- One of four legs of a cargo drone, leaning outward 20 degrees. All distances run down its own axis from the hub's underside.
- Upper socket: 25.1 mm bore, floor at 28 mm, cross hole at 52 mm.
- The cross tube's fitting slides over the leg, also with a 25.1 mm bore. Its hole is at 361 mm.
- Foot socket: same bore, floor at 885 mm, hole at 865 mm. The skid's axis is at 900 mm.
- Two brace brackets have holes at 246 and 577 mm.
- Every cross hole is 4 mm and runs fore and aft.
- Landing: 850 N straight up at the skid, which is free to slide sideways.
- A bent leg must be replaceable with hand tools.
- Mud and rain. 480 a year, plus spares.

Below the cross tube's fitting the leg overhangs by 539 mm, which at 20 degrees puts the skid 184 mm outboard. The landing therefore bends it with 850 × 0.184 = 156 N m at the fitting.

The sockets call for 25 mm outside. With a 2 mm wall the section modulus is 770 mm³ and the stress about 200 MPa. 7075-T6 yields at more than twice that, which leaves something for a drifting landing.

The leg is plain tube, 855 mm long. The socket floors are 857 mm apart, and a tube that just filled that space would, if sawn 0.5 mm over, hold a cross hole out of line with its socket's, so it stands 1 mm clear at each end. The pins then carry the 800 N along the leg, which is 50 MPa on the tube's holes. A jig sets the five 4 mm holes. They run fore and aft, so for sideways bending they lie on the neutral axis and cost little strength. With no welds or threads, a spare is simply pinned in. Bare 7075 pits in mud and rain, the more so beside steel pins, so the drilled tube is anodised.

The model, in build123d:

```python
"""Leg. Its z runs up along it from the hub's underside, so places down the leg are negative.

FOOT_FLOOR and FOOT_PIN are measured up from the skid's axis.
"""

from build123d import *

LEG_D = 25
LEG_WALL = 2
LEG_RUN = 900  # from the hub's underside to the skid's axis
SOCKET_FLOOR = 28
SOCKET_PIN = 52
FOOT_FLOOR = 15
FOOT_PIN = 35
END_GAP = 1  # from a socket's floor to the tube's end, so that a tube sawn long still lets its cross holes line up
BRACKET_AT = (206, 537)  # middles of the brackets, down the leg
BRACKET_PITCH = 80
CROSS_DOWN = 361  # the cross tubes meet the legs this far down, to pass under the drone's battery box
SPRING_PIN_D = 4  # nominal diameter: that of the drilled hole
Y = Vector(0, 1, 0)
Z = Vector(0, 0, 1)
CUT = Mode.SUBTRACT


def rod(at, way, d, length, mode=Mode.ADD):
    add(Solid.make_cylinder(d / 2, length, Plane(origin=at, z_dir=way)), mode=mode)


def bore(at, way, d, depth, lead=0):
    """A hole from at along way, with a lead-in at its mouth."""
    rod(at, way, d, depth, CUT)
    if lead:
        add(Solid.make_cone(d / 2 + lead, d / 2, lead, Plane(origin=at, z_dir=way)), mode=CUT)


def tube(d, inside, z0, z1):
    with BuildPart() as length:
        rod((0, 0, z0), Z, d, z1 - z0)
        bore((0, 0, z0), Z, inside, z1 - z0)
    return length.part


BRACKET_SCREWS = [-at + s * BRACKET_PITCH / 2 for at in BRACKET_AT for s in (-1, 1)]
LEG_PINS = (-SOCKET_PIN, -CROSS_DOWN, FOOT_PIN - LEG_RUN, *BRACKET_SCREWS[::2])  # all lie on the leg's neutral axis


def pin_hole(x, z):
    bore((x, -LEG_D, z), Y, SPRING_PIN_D, 2 * LEG_D)


with BuildPart() as leg:
    add(tube(LEG_D, LEG_D - 2 * LEG_WALL, FOOT_FLOOR - LEG_RUN + END_GAP, -SOCKET_FLOOR - END_GAP))
    for z in LEG_PINS:
        pin_hole(0, z)

result = leg.part
```
